A machine guard made of 30 mm slotted profile is open at the top. This part closes it, so that nobody can reach in from above.

1. Opening: 940 x 890 mm between the profiles' inner faces.
2. Fixing: bought holders with M5 threads snap in anywhere along the profile slots. Their threads stand 10 mm in from the profile, and their seats lie 2 mm below the frame's top face.
3. The top must be flush with the frame and must come off only with a key.
4. It carries its own weight; nothing is stored on it. It should not sag visibly.
5. Indoor workshop; hands touch the edges when it is lifted off.
6. 40 a year are needed.

A flat sheet 2 mm thick lies flush on the holders' seats. It measures 938 x 888 mm, which leaves 1 mm all round for the frame's tolerance.

Steel DC01 weighs 13 kg at this size. It would sag about 2.5 mm under its own weight with all four edges held. On eight separate holders, two on each side, the same plate theory gives about 6 mm, with the edges up to 3 mm low between the holders and the corners some 2.5 mm too high. The sheet's own stretching takes off part of that, but the rest would still show against the straight frame. So each side has a third holder at its middle. By the same theory that brings the sag back to about 3 mm and leaves the corners about 0.5 mm too high, which is to be checked on the first sheet. Polycarbonate of the same thickness would sag some fourteen times as much, because its stiffness falls far more than its weight.

Twelve 5.5 mm holes take the M5 screws, three on each side: 300 mm apart along the long edges and 280 mm apart along the short ones. They sit 9 mm from the sheet's edge, over the holders. The outline and holes are laser cut in one go; the edges are then broken for the hands that lift it, and the sheet is powder coated.

The part in build123d (millimetres):

```python
"""Roof."""

from build123d import *

WIDTH, DEPTH = 1000, 950
PROFILE = 30
PANEL_T = 2
PANEL_GAP = 1
PANEL_EDGE = 10
SPAN_X = WIDTH - 2 * PROFILE
SPAN_Y = DEPTH - 2 * PROFILE
ADD, CUT = Mode.ADD, Mode.SUBTRACT
X, Y, Z = Vector(1, 0, 0), Vector(0, 1, 0), Vector(0, 0, 1)
ORIGIN = [(0, 0, 0)]


def level(places, z):
    return [(p[0], p[1], z) for p in places]


def aim(at, way, across=None):
    """A place whose z points along way."""
    return Plane(origin=at, z_dir=way, x_dir=across or (Y if abs(Vector(way).X) > 0.9 else X - Vector(way) * Vector(way).X)).location


def boss(d, length, places=ORIGIN, way=Z, mode=ADD):
    with Locations(*[aim(p, way) for p in places]):
        Cylinder(d / 2, length, align=(Align.CENTER, Align.CENTER, Align.MIN), mode=mode)


def drill(d, depth, places=ORIGIN, way=Z):
    boss(d, depth, places, way, CUT)


def outline(corners):
    """A sketch through corners (u, v) or (u, v, radius)."""
    points = [c[:2] for c in corners]
    turn = sum(a[0] * b[1] - b[0] * a[1] for a, b in zip(points, points[1:] + points[:1]))
    with BuildSketch(mode=Mode.PRIVATE) as shape:
        Polygon(*(points if turn > 0 else points[::-1]), align=None)
        for u, v, radius in (c for c in corners if len(c) > 2):
            fillet(shape.vertices().sort_by_distance((u, v, 0))[0], radius)
    return shape.sketch


def rectangle(w, h, r=0, at=(0, 0)):
    return outline([(at[0] + x * w / 2, at[1] + y * h / 2, r)[:3 if r else 2] for x, y in ((-1, -1), (1, -1), (1, 1), (-1, 1))])


def prism(sketch, start, end, plane=Plane.XY, mode=ADD):
    extrude(plane.offset(start) * sketch, amount=end - start, dir=plane.z_dir, mode=mode)


def panel_holes(w, h, sides=(), ends=()):
    """(across, up, the way to the nearest profile) in a bay of w x h: the corners, and more along the sides and ends."""
    x, y = w / 2 - PANEL_EDGE, h / 2 - PANEL_EDGE
    return [(s * x, v, 90 - 90 * s) for s in (-1, 1) for v in (-y, *sides, y)] + [(u, s * y, 90 * s) for s in (-1, 1) for u in ends]


ROOF_HOLES = [h for h in panel_holes(SPAN_X, SPAN_Y, (-280, 0, 280), (-300, 0, 300)) if min(abs(h[0]), abs(h[1])) <= 300]


def guard_sheet(w, h, holes, t=PANEL_T):
    prism(rectangle(w - 2 * PANEL_GAP, h - 2 * PANEL_GAP, 2), -t, 0)
    drill(5.5, t, level(holes, 0), -Z)


w = SPAN_X
h = SPAN_Y
holes = ROOF_HOLES

with BuildPart() as panel:
    guard_sheet(w, h, holes)

result = panel.part
```
